This tray carries five circuit boards across the aft bay of an underwater vehicle. y runs aft from the front disc's face, x to port.
- It spans two plastic discs whose faces are 262 apart. Each has two slots at x = ±25, 16.4 wide between their round ends and 2.5 high, at least 8 deep. The discs are drawn together by rods.
- Boards on 4.2 mm press-in standoffs, given as centre and hole pattern. Above: (33, 25) 23 x 35; (0, 172) 92 x 142. Below: (0, 55) 58 x 49; (0, 137) 82 x 58; (24, 222) 29 x 43.
- Boards together under 1 kg.
- Hull bore 143 there; cables pass from top to bottom round the tray's sides.
- Dry air. 10 a year.

The discs are clamped together anyway, so they can hold the tray without a single screw. It has two tongues at each end, 16 wide and 6 long, that sit in the slots. The body between them is 261.6 long, 0.4 short of the gap, so the rods tighten on their spacers and not on the tray.

At 104 wide it takes the largest pattern, 92 mm, with 6 mm from the holes' centres to each edge, and leaves about 19 mm to the hull on either side for cables. Standoffs pressed into 4.2 mm holes want about 6 mm from centre to edge, or the thin strip beside them bulges and grips them poorly. A body 100 wide would give them only 4, which is 2 too few.

Sheet of 2 mm 5052 is stiff enough: 1 kg spread over 262 mm bends it by 5 × 9.81 × 262³ / (384 × 70,000 × 69) = 0.5 mm, and the tray needs no folded edges. It stays a flat laser-cut blank with twenty 4.2 mm holes, and both faces can carry boards. The tongues' corners are rounded by 1 mm, so they find the slots easily.

The part in CadQuery (millimetres):

```python
"""Aft tray."""

import cadquery as cq

TRAY = 2
TRAY_WIDTH = 104  # 6 from the outer standoffs' centres to the edges, so that the sheet grips them
TONGUE_U, TONGUE_WIDTH, TONGUE, TRAY_PLAY = 25, 16, 6, 0.4
STANDOFF_D = 4.2
AFT_BAY = 262
BOARDS = {"power": (100, 150, 92, 142), "jet": (90, 66, 82, 58), "motor": (30, 42, 23, 35), "thruster": (36, 50, 29, 43),
          "computer": (85, 56, 58, 49), "modem": (90, 70, 82, 62), "acquisition": (90, 96, 82, 88), "inertial": (44, 44, 37, 37)}
AFT_BOARDS = (("motor", -33, 25, 1), ("power", 0, 172, 1), ("computer", 0, 55, -1), ("jet", 0, 137, -1), ("thruster", -24, 222, -1))


def pair(x, y):
    return [(x, y), (-x, y)]


def board_holes(kind):
    _, _, across, along = BOARDS[kind]
    return [(x * across / 2, y * along / 2) for x in (1, -1) for y in (1, -1)]


def standoff_points(boards):
    """On a tray, x points to port and y aft."""
    return [(x - u, y + s) for kind, u, s, _ in boards for x, y in board_holes(kind)]


length = AFT_BAY
boards = AFT_BOARDS

tongues = (
    cq.Workplane("XY")
    .pushPoints(pair(TONGUE_U, length / 2))
    .rect(TONGUE_WIDTH, length + 2 * TONGUE)
    .extrude(TRAY)
    .edges("|Z")
    .fillet(1)
)

tray = (
    cq.Workplane("XY")
    .center(0, length / 2)
    .rect(TRAY_WIDTH, length - TRAY_PLAY)
    .extrude(TRAY)
    .union(tongues)
    .faces(">Z")
    .workplane(origin=(0, 0, 0))
    .pushPoints(standoff_points(boards))
    .hole(STANDOFF_D)
)

result = tray
```
